We need 40 grips a year for the sheet lid of a benchtop UV curing unit. The operator lifts the lid with one hand, many times an hour.
- Base: a 2 mm plate on the 2 mm lid, with a flat top of 115 x 58 mm. Two 4.5 mm holes pass through both sheets, 99 mm apart across the machine, and can be reached from below.
- Finger dish: sunk in the plate midway between the holes, 85 mm long in their direction, 40 mm wide and 11 mm deep. Its rim is rounded by 1.5 mm.
- Load: a 40 N shove at right angles to the lid when it stands open.
- Touched by bare hands and wiped with isopropanol, it has to keep its looks.

The dish already gives the fingers 11 mm of depth, so the grip can stay low. It is a bridge 108 mm long, 9 mm wide and 19.5 mm high. Its opening is 88 x 15.5 mm, which makes 26.5 mm from the bar to the floor of the dish. The legs start exactly where the dish's rounded rim ends, and so stand on flat plate.

The bar is 4 mm thick. Taken as a beam resting on its legs, with the whole shove in the middle, it sees 40 x 88/4/22.6 = 39 MPa, against about 275 for 6061. The 22.6 mm³ is the section modulus of 9 x 4 mm with its long edges rounded by 1 mm.

Each leg is 10 mm wide at the foot, enough for a blind M4 thread 9 mm deep. Screws from below leave the top plain. The outer ends lean in by 1.5 mm towards the top.

It is milled in one piece from flat bar, then polished and chrome plated to stand handling.

Bare fingers pull on the long edges of the bar and the legs at every lift, and sharp ones would bite. So they are rounded by 1 mm, all but those round the feet, which sit flush on the plate.

The part in FreeCAD (millimetres):

```python
"""Handle."""

import FreeCAD as App
import Part
from FreeCAD import Vector

LID_T = 2
HANDLE_PITCH, HANDLE_L, HANDLE_W, HANDLE_H, HANDLE_LEG, HANDLE_BAR = 99, 108, 9, 19.5, 10, 4
HANDLE_TAPER, HANDLE_CORNER, HANDLE_EDGE = 1.5, 1.5, 1
DISH_PLATE = (62, 119, 2)
PITCH = {2: 0.4, 3: 0.5, 4: 0.7, 5: 0.8, 8: 1.25}
PZ = Vector(0, 0, 1)
SIDES = (1, -1)


def drill(piece, screws, d, depth):
    """Holes along the upright screws, to a depth from their heads."""
    return piece.cut([Part.makeCylinder(d / 2, depth, screw, PZ) for screw in screws])


def tap(piece, screws, m, length):
    """Blind threads for screws of that length, with the core hole running on."""
    piece = drill(piece, screws, m, length + 1.5 * PITCH[m])
    return drill(piece, screws, m - PITCH[m], length + 3 * PITCH[m])


HANDLE_SCREWS = [Vector(0, y * HANDLE_PITCH / 2, -LID_T - DISH_PLATE[2]) for y in SIDES]

half = HANDLE_L / 2
inner = half - HANDLE_LEG
under = HANDLE_H - HANDLE_BAR
side = [
    (-half, 0), (-inner, 0), (-inner, under), (inner, under), (inner, 0), (half, 0),
    (half - HANDLE_TAPER, HANDLE_H), (HANDLE_TAPER - half, HANDLE_H), (-half, 0),
]
profile = Part.Face(Part.makePolygon([Vector(-HANDLE_W / 2, y, z) for y, z in side]))
handle = profile.extrude(Vector(HANDLE_W, 0, 0))

# corners across the handle, on top and under the bar, wide enough for the round of the long edges to follow
for z in (HANDLE_H, under):
    corners = [
        e for e in handle.Edges
        if abs(e.CenterOfMass.x) < 1e-4 and abs(e.CenterOfMass.z - z) < 1e-4
    ]
    handle = handle.makeFillet(HANDLE_CORNER, corners)

# long edges of bar and legs, on which the fingers pull; those round the feet stay sharp
long_edges = [
    e for e in handle.Edges
    if abs(e.CenterOfMass.x) > HANDLE_W / 2 - 1e-4 and e.CenterOfMass.z > 1e-4
]
handle = handle.makeFillet(HANDLE_EDGE, long_edges)

handle = tap(handle, HANDLE_SCREWS, 4, 12)

result = handle
Part.show(result)
```
